Contents slide and rattle on the painted steel floor of a rack drawer when it is opened or the rack is moved. Design a loose layer that stops this and can be taken out for cleaning.

- Floor, measured from its front left corner: 403 to the right, 370 back. Sides and back rise from it with an inside bend radius of 0.9; the front wall meets it square.
- On top stand disc cases 142 high and a loose steel partition, or up to 22.7 kg of mixed gear.
- The drawer passes under a fixed edge 159 above the floor.
- Dry rooms, ordinary temperatures.

One per drawer, 4,000 drawers a year.

Rubber sheet grips both the painted floor below and the cases above, so the mat needs no fastening and lifts out.

It is cut to 400 x 366 mm. Centred, that leaves 1.5 mm at each side and 2 mm at front and back. Both are more than the floor's 0.9 mm bend radius, so the edges lie flat and don't climb the bends.

The sheet is 1.5 mm thick. Cases 142 mm high then reach 143.5 mm above the floor, 15.5 mm under the fixed edge. A plain outline with 5 mm corners suits a steel-rule die, which cuts it from the roll in one stroke.

The part in OpenSCAD (millimetres):

```openscad
// Mat. Origin: middle of the underside, 201.5 to the right and 185 back from the floor's front left corner.

$fn = 96;

mat_w = 400;
mat_d = 366;
mat_t = 1.5;
mat_r = 5;

linear_extrude(mat_t)
    offset(r = mat_r)
        square([mat_w - 2 * mat_r, mat_d - 2 * mat_r], center = true);
```
